We need the grille for the left side outlet of a pool robot. A pump sends up to 14 m³/h out through it, and it must lead that water from an inner duct through the shell without spilling much into the body. A 15 mm ball must not get in.

Datum: the shell's outer face at the outlet, x toward the tail, y up, depth inward. The shell is 2.6 mm thick. Its window has corners at (-34.2, 23.9), (39.9, 17.5), (35.5, -27.4) and (-34.2, -6.9), rounded to 8.3 mm. The duct's end wall starts 35 mm deep and is 2.2 mm thick. Its opening has the same outline, 1.8 mm smaller all round.

The grille goes in from outside once shell and duct are in place, and comes out the same way for service. Expect sunlight, chlorine and up to 8 kPa from the pump.

One moulding in ASA does three jobs: bezel, guard and duct. ASA stands the sun and is springy enough for snaps.

The bezel is 1.6 mm high and laps 2.8 mm over the shell round the window. Behind it a sleeve passes the window with 0.2 mm of room and runs 39 mm deep, 4 mm past the face of the duct's end wall. It has 0.5 mm of play in that opening, since shell and duct are located separately, and its tip tapers to find the way in.

The honeycomb lies 8.4 to 10 mm deep. Its cells are 13.7 mm across flats, which stops the 15 mm ball, and the 1.3 mm bars leave up to 83% of the area open.

Two barbs, 10 mm wide, snap 0.6 mm behind the shell's wall at the nose and tail edges; for service they must be sprung free. With holding faces square to the pull that couldn't be done from outside, since the bezel hides them and the sleeve is closed. So these faces slope by 45°, from the sleeve at 2.5 mm deep to the barb's tip, 0.8 mm off it at 3.3 mm deep; a blade under the bezel then levers out one edge after the other. The slope starts at the sleeve itself: the first barb to enter the window pushes the sleeve's far side against the window's edge, where even a square step of 0.2 mm would catch. The slopes face the bezel, so the mould needs a slide between bezel and barb.

The part in CadQuery (millimetres):

```python
"""Left grille, from the shell's outer face at the outlet: x toward the nose, y up, z outward. It is drawn with x toward the tail, and mirrored at the end."""

import math
import cadquery as cq

WALL = 2.6
PORT_DEPTH = 10
BEZEL = [(-37, 27), (43, 20), (38, -31), (-37, -9)]  # its corners, nose side first
DUCT_END = 35
SLEEVE_LAP = 4
CELL, BAR = 13.7, 1.3  # honeycomb: across a cell's flats, and between cells


def honeycomb(columns, rows):
    """The middles of the cells of a grille."""
    step = CELL + BAR
    return [(i * step * math.sqrt(3) / 2, (j + i % 2 / 2) * step) for i in range(-columns, columns + 1) for j in range(-rows - i % 2, rows + 1)]


def bezel(inset, z):
    """The outline of a side outlet."""
    outline = cq.Wire.makePolygon([cq.Vector(x, y, 0) for x, y in BEZEL[::-1]], close=True)
    if inset:
        outline = outline.offset2D(-inset, "intersection")[0]
    outline = outline.fillet2D(max(10 - inset * 0.6, 2), outline.Vertices())
    return outline.translate(cq.Vector(0, 0, z))


def port_barbs():
    """On the nose and tail edges of a side outlet, +x facing out."""
    places = []
    for a, b in ((BEZEL[3], BEZEL[0]), (BEZEL[1], BEZEL[2])):
        out = math.degrees(math.atan2(b[1] - a[1], b[0] - a[0])) + 90
        middle = ((a[0] + b[0]) / 2, (a[1] + b[1]) / 2, 0)
        places.append(cq.Location(middle, (0, 0, out)) * cq.Location((-3, 0, 0)))
    return places


end = -DUCT_END - SLEEVE_LAP
cells = (
    cq.Workplane("XY", origin=(0, 0, -PORT_DEPTH))
    .pushPoints(honeycomb(3, 2))
    .polygon(6, CELL / math.cos(math.pi / 6))
    .extrude(4, both=True)
    .intersect(cq.Workplane(obj=cq.Solid.extrudeLinear(bezel(7.2, -PORT_DEPTH - 4), [], cq.Vector(0, 0, 8))))
)

grille = (
    cq.Workplane(obj=cq.Solid.makeLoft([bezel(0, 0), bezel(0, 0.7), bezel(0.9, 1.6)], True))
    .union(cq.Workplane(obj=cq.Solid.makeLoft([bezel(3, 0), bezel(3, -2.9), bezel(4.8, -PORT_DEPTH), bezel(5.1, end + 1.2), bezel(5.8, end)], True)))  # its sleeve reaches into the duct
    .cut(cq.Workplane(obj=cq.Solid.makeLoft([bezel(4.3, 1.6), bezel(6.5, 1.6 - PORT_DEPTH)], True)))
    .cut(cq.Workplane(obj=cq.Solid.makeLoft([bezel(7.1, -PORT_DEPTH), bezel(6.8, end)], True)))
    .cut(cells.solids().filter(lambda cell: cell.Volume() > 60))
)

# they snap behind the shell's wall; their holding faces slope by 45°, so that a blade under the bezel levers them out
barb = (
    cq.Workplane("XZ")
    .polyline([(-1.5, -WALL - 0.1), (-2.6, -WALL - 4), (0.8, -WALL - 0.7), (-0.5, -WALL + 0.6)])
    .close()
    .extrude(5, both=True)
)
for place in port_barbs():
    grille = grille.union(cq.Workplane(obj=barb.val().moved(place)))

result = grille.mirror("YZ")
```
